Electrodes hang and lie in a small wire basket. Its floor already has eight cross wires, 3 mm thick and 25 mm apart; they also rise at the two long sides. This part runs the long way, closes the short sides and holds the floor together.
- Datum: basket centre, at the height of the cross wires' axes.
- The outermost cross wires lie at ±87.5 mm. This part rests on all eight and is resistance-welded to them.
- Rim: 5 mm wire, its axis 109.5 mm up, with 213 mm clear between its short sides. This part is welded to the rim's inside and must not stand above it.
- Four per basket, 22 mm apart, so 400 a year.
- About 1 kg of leads and electrodes in the basket. No ends that can scratch.

One U-shaped wire can form the floor and both ends, so no joint is needed at the bottom corners. I bend it from the same 3 mm S235 wire as the cross wires; equal thickness heats evenly in resistance welding.

The legs are 210 mm apart between axes, 213 outside, so they just touch the rim's inner side. The floor's axis lies 2.96 mm above that of the cross wires. The 0.04 mm overlap only makes the wires meet in the model. A sound weld sinks by about 15% of the wire, or 0.45 mm, and sets the floor and the legs' ends that much lower.

The bends have an 8 mm radius on the axis. The straight floor therefore ends at ±97 mm, well beyond the last cross wire, and all eight crossings lie on straight wire.

The legs end 112 mm up, level with the rim's top, so the cut ends sit beside the thicker wire and don't stand proud. But square edges would lie open to the basket's inside there and could scratch a hand or a lead, so both ends are rounded by 1 mm all round before the wire is welded in. Once the floor has sunk, the rounding starts about 1 mm above the point where leg and rim touch, and takes less than 0.1 mm off the leg at the weld's upper edge. The cut length is 421 mm. Four wires share 10 N, so strength decides nothing here.

The part in OpenSCAD (millimetres):

```openscad
// Long wire.

$fn = 96;

BASKET = [210, 110, 112];
BASKET_R = 8;
WIRE_D = 3;
WELD_SINK = 0.04;
END_R = 1;  // the ends lie open to the basket's inside
eps = 0.01;

// upright wire with a rounded top end
module leg(h, d, end_r) {
    rotate_extrude()
        polygon(concat(
            [[0, 0], [d / 2, 0]],
            [for (i = [0:24])
                let (a = i * 90 / 24)
                [d / 2 - end_r + end_r * cos(a), h - end_r + end_r * sin(a)]],
            [[0, h]]
        ));
}

// quarter bend from -z to +x, around the origin
module bend(d, r) {
    rotate([90, 0, 0])
        rotate([0, 0, -90])
            rotate_extrude(angle = 90)
                translate([r, 0])
                    circle(d = d);
}

module stirrup(span, z0, d, r) {
    translate([0, 0, z0])
        rotate([0, 90, 0])
            cylinder(d = d, h = span - 2 * r + 2 * eps, center = true);

    for (a = [0, 180])
        rotate([0, 0, a]) {
            translate([span / 2 - r, 0, z0 + r])
                bend(d, r);
            translate([span / 2, 0, z0 + r - eps])
                leg(BASKET[2] - z0 - r + eps, d, END_R);
        }
}

stirrup(BASKET[0], WIRE_D - WELD_SINK, WIRE_D, BASKET_R);
```
